Please design the part that moves all three contact bridges of a 690 V switch together. Depths run rearward from the block's front face; widths are from the shaft's axis.

- Cam: 24 mm across, 19 mm in its two opposite grooves. Each takes a lug 2.2 mm thick and 24° long, ends slanted 5° a millimetre, front face at 4.4 mm in OFF. ON is 4.2 mm further forward.
- Bridges: copper, 5 x 1.5 x 23.2 mm, 13.5 mm apart, front faces at 15.5 mm in OFF. They land after 3.2 mm. Behind each, a 3.6 mm spring, 8.3 mm long, gives up to 8 N.
- Block: a way 36.6 x 7.5 mm, floor at 27.5 mm. Pole cells are 8.3 mm wide; 3.3 mm ducts lie between them. Within the way, the walls between cells and ducts end at 18.4 mm.

Later add-ons must reach its ends through 3.8 mm side slots. Creepage between poles: 10 mm. Arcs burn nearby. Freeing a weld can put 350 N on one bridge. Quantity: 100,000 a year.

One moulding keeps the three poles in step and insulates them from each other. Flame-retardant, glass-filled PBT takes up little moisture, so the carrier keeps its small running play.

Each bridge floats in a 5.4 mm wide window. In the last 1 mm of closing the carrier moves on past the landed bridge, and the spring alone sets the contact force. In opening, a solid bar 2.4 mm thick pushes the bridge off. Whether legs, beam and posts stand the 350 N of one welded bridge must be tested.

Two posts, 3 mm thick, reach forward beside the cam and carry the lugs. A 4.5 mm beam joins the legs. In each duct a 2.6 mm fin stands 1.7 mm proud of both beam faces, which adds 3.4 mm to the surface path between poles.

A 2 mm peg centres each spring. The outer ends extend forward as wings behind the side slots, where an add-on can reach them. The mould parts through the carrier's middle, so the windows need no slides.

The part in CadQuery (millimetres):

```python
"""Carrier. A beam with a leg for each pole and a fin for each duct. Lies as it is moulded: y runs rearward, z = 0 is its middle."""

import math

import cadquery as cq

DRAFT = 0.5
PLAY = 0.2  # a side, between mouldings that run on each other
FIT = 0.1  # a side, between mouldings that nest
WALL = 1.5
GAP, OVERTRAVEL = 3.2, 1
STROKE = GAP + OVERTRAVEL
CAM_R = 12
CAM_HUB_R = 9.5
RAMP = 16
LUG_SPAN = 24
LUG_Z, LUG_T = PLAY + STROKE, 2.2
TWIST = RAMP / GAP  # degrees a millimetre
LUG_TOE = (LUG_SPAN + LUG_T * TWIST) / 2
PITCH = 13.5
BASE_END = 29
STRIP_T = 1.5
STRIP_W = 5
STRIP_Z = 8.8
TIP_H = 1
PEG_D, PEG_H = 2, 0.8  # centres a spring
CARRIER_W, CARRIER_T, LEG_SPAN, BEAM_T, ROOF_T, FIN_W, FIN_Y, POST_W = 36, 7, 7.8, 4.5, 2, 2.6, 5.2, 3
CARRIER_Z, WING_Z, WING_T, WING_STEP = 13.1, 6, 1.6, 0.4  # the carrier's ends, in the side windows
BRIDGE_Z = STRIP_Z + STRIP_T + 2 * TIP_H + GAP
BASE_FLOOR = BASE_END - WALL
CARRIER_END = BASE_FLOOR - PLAY
POST_X = CAM_R + 3 * FIT


def drafted(points, height, angle=DRAFT):
    """Raises a square-cornered, counterclockwise outline along z, its walls leaning in by the mould's draft."""
    lean = height * math.tan(math.radians(angle))
    foot, top = [], []
    for i, (x, y) in enumerate(points):
        (x0, y0), (x1, y1) = points[i - 1], points[(i + 1) % len(points)]
        foot.append((x, y, 0))
        top.append((x - lean * math.copysign(1, y1 - y0), y + lean * math.copysign(1, x1 - x0), height))
    outlines = [foot, top]
    outlines += [[foot[i - 1], foot[i], top[i], top[i - 1]] for i in range(len(points))]
    faces = [cq.Face.makeFromWires(cq.Wire.makePolygon(outline, close=True)) for outline in outlines]
    return cq.Workplane(obj=cq.Solid.makeSolid(cq.Shell.makeShell(faces)))


def halves(points):
    """An outline from its right half."""
    return [*points, *((-u, v) for u, v in reversed(points))]


def block(x, width, low, high):
    """A rectangle's outline, centred on x."""
    left, right = x - width / 2, x + width / 2
    return [(left, low), (right, low), (right, high), (left, high)]


def sector(z, radius, start, end, bore):
    def at(r, angle):
        return r * math.cos(math.radians(angle)), r * math.sin(math.radians(angle))

    middle = (start + end) / 2
    return (
        cq.Workplane("XY", origin=(0, 0, z))
        .moveTo(*at(bore, start))
        .lineTo(*at(radius, start))
        .threePointArc(at(radius, middle), at(radius, end))
        .lineTo(*at(bore, end))
        .threePointArc(at(bore, middle), at(bore, start))
        .close()
    )


def ramp(z, rise, start, span, twist):
    """A length of helical thread on the face cam's rim; it turns by twist for each millimetre that it rises."""
    return sector(z, CAM_R + 2, start, start + span, CAM_HUB_R - 1).twistExtrude(rise, rise * twist)


seat, beam, edge = CARRIER_END - ROOF_T, CARRIER_END - BEAM_T, CARRIER_W / 2
# A length of thread that runs in the face cam's groove
lug = (
    sector(LUG_Z, CAM_R + 1, 1 - LUG_TOE, LUG_TOE - 1, CAM_HUB_R - 1)
    .extrude(LUG_T)
    .intersect(
        cq.Workplane("XY", origin=(CAM_HUB_R + 2.5 * FIT, 0, LUG_Z))
        .box(CAM_R, CARRIER_T - PLAY, LUG_T, centered=(False, True, False))
    )
    .intersect(ramp(LUG_Z - 1, LUG_T + 2, -LUG_TOE - TWIST, LUG_SPAN, TWIST))
    .rotate((0, 0, 0), (1, 0, 0), -90)
)

carrier = drafted(
    halves([
        (LEG_SPAN / 2, CARRIER_Z), (LEG_SPAN / 2, beam), (PITCH - LEG_SPAN / 2, beam), (PITCH - LEG_SPAN / 2, CARRIER_Z),
        (POST_X, CARRIER_Z), (POST_X, LUG_Z), (POST_X + POST_W, LUG_Z), (POST_X + POST_W, CARRIER_Z),
        (edge - WING_T, CARRIER_Z), (edge - WING_T, WING_Z), (edge, WING_Z), (edge, CARRIER_Z),
        (edge - WING_STEP, CARRIER_Z), (edge - WING_STEP, CARRIER_END),
    ]),
    CARRIER_T / 2,
)
for x in (-PITCH, 0, PITCH):
    carrier = carrier.cut(drafted(block(x, STRIP_W + 2 * PLAY, BRIDGE_Z, seat), CARRIER_T / 2, -DRAFT))
for x in (-PITCH / 2, PITCH / 2):
    carrier = carrier.union(drafted(block(x, FIN_W, CARRIER_Z, CARRIER_END), FIN_Y))
carrier = carrier.union(carrier.mirror("XY"))

pegs = (
    cq.Workplane("XZ", origin=(0, seat, 0))
    .rarray(PITCH, 1, 3, 1)
    .circle(PEG_D / 2)
    .extrude(PEG_H, both=True)
)
carrier = carrier.union(lug).union(lug.rotate((0, 0, 0), (0, 1, 0), 180)).union(pegs)

result = carrier
```
